- The left foot of a biped of up to 700 g, which at times stands on this foot alone.
- Datum: the ankle's roll axis, which runs fore and aft, 23 mm above the floor. The robot's middle plane is 28.3 mm inward, and a mirrored foot stands beyond it.
- Two ears hold the foot at front and rear, inner faces 36 apart, evenly about the datum's middle, 12 wide and ending 20.8 below the axis. Each has two 2 mm tapping screws 18.2 below the axis, 8 apart, that enter 6 mm, and a tongue 4.4 wide, 1 high and 1.6 long at 15.4 below.
- A servo cage turns between the ears. Its inner end sweeps 14.8; its outer end reaches 23.9 outward and 7.5 below the axis, with its corner rounded to 1.5. The foot rolls by up to 40° with its outer edge up, and 67° with its inner edge up.
- Room: 80 mm fore and aft, and no nearer than 5 mm to the middle plane.
- It walks on desks and hard floors, and slides on them to turn.
- 50 a year.

Standing on one foot asks for a wide sole, but the other foot limits it on the inner side. The sole is 72 x 47 mm. It reaches 19.8 mm inward, to 8.5 mm from the middle plane, and 27.2 mm outward. Fore and aft it runs from 33 mm behind to 39 mm ahead.

It is 2 mm thick. If all 7 N stood on the front edge, it would bend over the 21 mm from there to the bar: 7 x 21 / (47 x 2² / 6) = 4.7 MPa on average, which is little for PETG.

The bar between the ears is part of the same print, 36 mm long, from 21 to 15.4 mm below the axis. It leaves 0.6 mm to the turning cage and has a channel for the tongues. A low plinth joins it to the sole over its full width. With the foot's outer edge rolled up by 40°, the cage's outer end clears the sole by 0.5 mm.

It prints sole down, so the face that slides is the smooth one. Its edge has a 0.3 mm chamfer, and its corners are rounded to 8 mm.

CAD program (CadQuery, mm):

```python
"""Left foot. The origin is on the floor, 23 mm under the ankle's roll axis; x points ahead, y outward and z up."""

import cadquery as cq

PILOT = 1.6
LEAD_IN = 0.3
FORK_W = 44
EAR_T = 4
EAR_W = 12
BAR_L = FORK_W - 2 * EAR_T
ROOT, BAR_T, BAR_R = 21, 5.6, 1.2
BAR_AT, BAR_FACE = ROOT - BAR_T / 2, ROOT - BAR_T
EAR_PITCH = 8
EAR_PILOT_DEEP = 7
EAR_SCREWS = [(BAR_AT, k * EAR_PITCH / 2) for k in (1, -1)]
CHANNEL_W, CHANNEL_DEEP = 5.6, 1.2
SOLE_T = 2
ANKLE_ROLL_Z = SOLE_T + ROOT
SOLE_L, SOLE_W, SOLE_R, SOLE_AHEAD, SOLE_OUT = 72, 47, 8, 3, 3.7


def make_channel(fork):
    """The groove along the inner face of a fork's bar."""
    half, floor = CHANNEL_W / 2, CHANNEL_DEEP
    return (
        cq.Workplane(fork)
        .polyline([(BAR_FACE, -half), (BAR_FACE + floor, floor - half), (BAR_FACE + floor, half - floor), (BAR_FACE, half)])
        .close()
        .extrude(BAR_L / 2, both=True)
    )


def ear_pilots(fork, k):
    """Where the two ears' screws enter the ends of a bar."""
    return (
        cq.Workplane(fork)
        .workplane(offset=k * BAR_L / 2)
        .pushPoints(EAR_SCREWS)
        .circle(PILOT / 2)
        .extrude(-k * EAR_PILOT_DEEP)
    )


def make_bar():
    fork = cq.Plane(origin=(0, 0, ANKLE_ROLL_Z), xDir=(0, 0, -1), normal=(1, 0, 0))
    return (
        cq.Workplane(fork)
        .center(BAR_AT, 0)
        .rect(BAR_T, EAR_W)
        .extrude(BAR_L / 2, both=True)
        .edges("|X and >Z")
        .fillet(BAR_R)
        .cut(make_channel(fork))
        .cut(ear_pilots(fork, 1))
        .cut(ear_pilots(fork, -1))
    )


def make_left_foot():
    sole = (
        cq.Workplane("XY")
        .center(SOLE_AHEAD, SOLE_OUT)
        .rect(SOLE_L, SOLE_W)
        .extrude(SOLE_T)
        .edges("|Z")
        .fillet(SOLE_R)
        .faces("<Z")
        .edges()
        .chamfer(LEAD_IN)
    )
    return sole.union(make_bar())


result = make_left_foot()
```
